Design the innermost rib of a detachable drone wing, please. It closes the root, gives both skins an edge to bond to and sets the wing's angle on the body.

Datum is the main spar's axis; aft is positive, heights are from the chord plane. The leading edge is at -506 and the trailing edge at +546. Inside the skins the section is 90 mm thick: elliptic to 38% of the chord, flat-sided from 58%.

What passes through (the rib leans 3° with the wing, while the main spar, the tubes and the plug are level):
- main spar, 70 mm, its axis 5.5 up; it takes the lift elsewhere and must not bear here
- two 16 mm tubes fixed in the body, at -353 and +267, height -0.7; these set the angle
- a 16 mm electrical plug at +117, same height, bonded into this rib
- a 6 mm rear spar at +317, crossing at 33° to square

Each tube may push up or down with 0.75 kN. 240 a year, outdoors.

The rib is a flat outline with holes that must agree with one another, which laser cutting gives directly. It is 4 mm birch plywood, sealed, and cut square through, so the same piece serves either wing.

Only the two body tubes should locate the wing. Their slots are 16.8 mm high but 20 mm long, so they fix the angle and leave fore-and-aft position to the spar. At 0.75 kN each bears with 0.75 kN / (16 x 4 mm) = 12 MPa.

The spar's hole is 71.5 mm, 0.75 mm clear fore and aft and, since the spar crosses at 3°, 0.6 mm above and below. Because the spar sits high, only about 1.5 mm of wood is left above it; the bonded skin has to bridge that spot. The electrical plug has a close 16.4 mm hole.

A slot from below to mid-height, 10 mm wide for the slanting crossing, interlocks with the rear spar. Three long holes save weight.

The model, in CadQuery:

```python
"""Root rib. The centre spar passes it freely; the incidence tubes fit its slots in height only.

X runs aft from the aircraft's nose, so the spar's axis is at 1868; Y is up from the chord plane."""

import math
import cadquery as cq


def sin(degrees):
    return math.sin(math.radians(degrees))


def cos(degrees):
    return math.cos(math.radians(degrees))


def tan(degrees):
    return math.tan(math.radians(degrees))


BOND = 0.15  # epoxy line
PLAY = 0.25  # of a tab in its slot
PLY, THIN_PLY = 6, 4
DIHEDRAL = 3
ROOT_S = 205
ROOT_LE, ROOT_TE, LE_SWEEP, TE_SWEEP = 1345, 2405, 51, 33
HALF_THICK, CREST, WEDGE = 0.043, 0.38, 0.58  # inside the skin: elliptic to the crest, flat from WEDGE of the chord
SLOPE = HALF_THICK / (1 - (CREST + WEDGE) / 2)
ROOT_RIB_S = 219
SPAR_X = 1868
KINK_S = 324
TUBE_D = 70
INCIDENCE_X = (1515, 2135)
SOCKET_X = 1985
INCIDENCE_D = 16
ELEVON_CHORD = 162
EYE_BASE = 27


def chord_height(s):
    """Height of the wing's chord plane at span s."""
    return s * sin(DIHEDRAL) - ROOT_S * tan(DIHEDRAL)


def aerofoil(u):
    """Half the thickness inside the skin at u of the chord, as a share of the chord."""
    if u <= CREST:
        return HALF_THICK * math.sqrt(max(1 - (1 - u / CREST) ** 2, 0))
    return HALF_THICK - SLOPE * (u - CREST) ** 2 / (2 * (WEDGE - CREST)) if u <= WEDGE else SLOPE * (1 - u)


def leading(s):
    return ROOT_LE + (s - ROOT_S) * tan(LE_SWEEP)


def trailing(s):
    return ROOT_TE + (s - ROOT_S) * tan(TE_SWEEP)


def wing_height(x, s):
    chord = trailing(s) - leading(s)
    return chord * aerofoil((x - leading(s)) / chord)


REAR_SPAR = -EYE_BASE - PLY / 2  # its middle, measured aft from the elevon's hinge and square to it, so it lies ahead


def halving(own, other):
    """A slot that lets a rib and the rear spar cross, from their thicknesses."""
    return (other + own * sin(TE_SWEEP)) / cos(TE_SWEEP) + PLAY


def ahead_of_hinge(x, s):
    """Station, at span s, of the line that lies x aft of the elevon's hinge, measured square to it."""
    return trailing(s) + (x - ELEVON_CHORD) / cos(TE_SWEEP)


def rib_blank(s, t=PLY, nose=8):
    """What fits inside the skins on both faces of a rib, with its half of the joint with the rear spar."""
    height = lambda x: min(wing_height(x, s + ds) for ds in (-t / 2, t / 2)) - BOND
    x0, x1, x2 = leading(s + t / 2) + nose, ahead_of_hinge(REAR_SPAR, s) - 12, trailing(s - t / 2) - 26
    curve = [(x, height(x)) for x in (x0 + (x1 - x0) * (k / 16) ** 1.8 for k in range(17))]
    joint = (
        cq.Workplane("XY")
        .box(halving(t, PLY), 30, 2 * t, centered=(True, False, True))
        .translate((ahead_of_hinge(REAR_SPAR, s), -30, 0))
    )
    return (
        cq.Workplane("XY")
        .moveTo(x0, 0)
        .lineTo(*curve[0])
        .spline(curve[1:], includeCurrent=True)
        .lineTo(x2, height(x2))
        .lineTo(x2, 0)
        .mirrorX()
        .extrude(t / 2, both=True)
        .cut(joint)
    )


chord_z = chord_height(ROOT_RIB_S)
holes = (
    cq.Workplane("XY")
    .moveTo(SPAR_X, chord_height(KINK_S) - chord_z)
    .circle(TUBE_D / 2 + 0.75)
    .moveTo(SOCKET_X, -chord_z)
    .circle(INCIDENCE_D / 2 + 0.2)
)
for x in INCIDENCE_X:
    holes = holes.moveTo(x, -chord_z).slot2D(INCIDENCE_D + 4, INCIDENCE_D + 0.8)
for x, length, height in ((1600, 100, 48), (1740, 130, 58), (2060, 80, 36)):
    holes = holes.moveTo(x, 0).slot2D(length, height)

result = rib_blank(ROOT_RIB_S, THIN_PLY).cut(holes.extrude(THIN_PLY, both=True))
```
